Two upright posts carry the linear rails of a robot's lift, and I'd like you to design the post. Yearly need: 800.

Heights are from the floor. The post stands on a steel sole whose top is at 180, and is welded to it and to a web across the backs of both posts. Its front takes a size 25 rail, 23 wide and 830 long, from 245 to 1,075, held by 14 M6 screws at 60 pitch, the lowest at 270. The two rails must lie in one plane after welding. The cabinet's roof is at 1,108.

With the arm stretched forward, the guide blocks bend each post forward with 540 Nm. The mill's spindle can't come right down to the sole.

Welding will move the posts, so the rail's seat has to be cut afterwards. I start with stock that has metal to spare: 60 × 80 × 8 hollow section in S235, sawn 900 mm long and set with its deeper side along the bending.

After welding, 1 mm is milled off the front of both posts in one clamping, and the M6 holes are drilled and tapped there too. The section's corners have a 16 mm radius, which leaves 28 mm flat; the cut widens that to 39 mm, enough for the 23 mm rail. The remaining 7 mm wall gives M6 more than one diameter of thread.

The seat ends in the cutter's 25 mm radius at 220, so the cutter stays 40 mm above the sole. The spindle's axis stays 65 mm above it, which clears a spindle less than 130 mm across. The top, at 1,080, just covers the rail. Bending is 540 Nm on about 32,500 mm³, 17 MPa, and near 18 at the threaded holes.

The model, in build123d:

```python
"""Mast post."""

import functools
from collections import namedtuple
from build123d import *

class Sizes:
    """A group of named sizes."""

    def __init__(self, **sizes):
        self.__dict__.update(sizes)


EDGE = 0.5  # lead-in chamfer of turned pieces
PITCH = {3: 0.5, 4: 0.7, 5: 0.8, 6: 1, 8: 1.25, 10: 1.5, 12: 1.75, 16: 2}
DECK_Z = 160
SKIM = 1  # milled off the rail's seat
SEAT_CUTTER = 50  # it leaves the seats' ends round
RAIL = Sizes(x=130, w=23, h=22, z=245, length=830, pitch=60, count=14, sink=9)  # ISO 12090 size 25
POST_W, POST_D, POST_WALL, MAST_TOP = 60, 80, 8, 1080
SOLE_T = 20
SOLE_Z = DECK_Z + SOLE_T
BACK = Vector(0, 1, 0)
Bore = namedtuple("Bore", "at along d depth tap tap_depth pitch countersink ream flat", defaults=(0, 0, 0, 0, False, False))


def both(size, middle=0):
    """Two places, size apart."""
    return middle - size / 2, middle + size / 2


def row(pitch, count, middle=0):
    return [middle + pitch * (k - (count - 1) / 2) for k in range(count)]


def tapped(points, along, screw, depth, through=False, pitch=None):
    """Tapped holes: blind with depth of thread, or through a wall of that depth."""
    pitch = pitch or PITCH[screw]
    thread = depth + 2 * pitch * through
    return [Bore(Vector(p), Vector(along), round(screw - pitch + 0.01, 1), thread + 2 * pitch, screw, thread, pitch) for p in points]


def bore_shape(hole):
    r, mouth = hole.d / 2, max(hole.countersink, hole.tap, hole.d) / 2
    outline = [(0, -0.01), (mouth, -0.01)]
    if hole.countersink:
        outline += [(r, mouth - r)]
    if hole.tap:
        outline += [(mouth, hole.tap_depth), (r, hole.tap_depth)]
    outline += [(r, hole.depth), (0, hole.depth + (0 if hole.flat else 0.6 * r))]
    return Solid.revolve(section(outline, 0), 360, Axis.Z).moved(Plane(hole.at, z_dir=hole.along).location)


def drilled(builder, *patterns):
    """Last feature of a piece: cuts its holes, and keeps their list and the undrilled blank with it."""
    blank, holes = builder.part, [hole for pattern in patterns for hole in pattern]
    for pattern in patterns:
        add([bore_shape(hole) for hole in pattern], mode=Mode.SUBTRACT)
    piece = builder.part
    piece.blank, piece.holes = blank, holes
    return piece


def broken(points, edge=EDGE):
    """A closed outline with its square outside corners chamfered."""
    corners = [Vector(p) for p, after in zip(points, points[1:] + points[:1]) if p != after]
    turn = sum(a.cross(b).Z for a, b in zip(corners, corners[1:] + corners[:1]))
    outline = []
    for before, corner, after in zip(corners[-1:] + corners[:-1], corners, corners[1:] + corners[:1]):
        a, b = before - corner, after - corner
        if edge and corner.X > 0 and b.cross(a).Z * turn > 0 and abs(a.normalized().dot(b.normalized())) < 0.01:
            size = min(edge, 0.45 * a.length, 0.45 * b.length)
            outline += [corner + a.normalized() * size, corner + b.normalized() * size]
        else:
            outline.append(corner)
    return [(p.X, p.Y) for p in outline]


def section(points, edge=EDGE):
    """Half section through (radius, z) points, to be revolved about Z."""
    return Face(Wire.make_polygon([(r, 0, z) for r, z in broken(points, edge)]))


def upright(y):
    """A sketch plane across the cabinet: u is x, v is z, and it faces the front."""
    return Plane.XZ.offset(-y)


def panel(u, v, corner=0, mode=Mode.ADD):
    """A rectangle between two values on each axis of a sketch."""
    with Locations((sum(u) / 2, sum(v) / 2)):
        if corner:
            return RectangleRounded(abs(u[1] - u[0]), abs(v[1] - v[0]), corner, mode=mode)
        return Rectangle(abs(u[1] - u[0]), abs(v[1] - v[0]), mode=mode)


def box_section(w, h, wall):
    with BuildSketch(mode=Mode.PRIVATE) as tube:
        RectangleRounded(w, h, 2 * wall)
        RectangleRounded(w - 2 * wall, h - 2 * wall, wall, mode=Mode.SUBTRACT)
    return tube.sketch


def rail_screws(x, y):
    return [Vector(x, y, z) for z in row(RAIL.pitch, RAIL.count, RAIL.z + RAIL.length / 2)]


@functools.cache
def make_mast_post():
    """The rail's seat is y = 0; it runs out above the sole, which the mill's spindle must clear."""
    with BuildPart() as post:
        extrude(Pos(0, POST_D / 2 - SKIM, SOLE_Z) * box_section(POST_W, POST_D, POST_WALL), MAST_TOP - SOLE_Z)
        with BuildSketch(upright(0)):
            panel(both(SEAT_CUTTER), (RAIL.z, MAST_TOP))
            with Locations((0, RAIL.z)):
                Circle(SEAT_CUTTER / 2)
        extrude(amount=SKIM, mode=Mode.SUBTRACT)
        return drilled(post, tapped(rail_screws(0, 0), BACK, 6, POST_WALL, through=True))


result = make_mast_post()
```
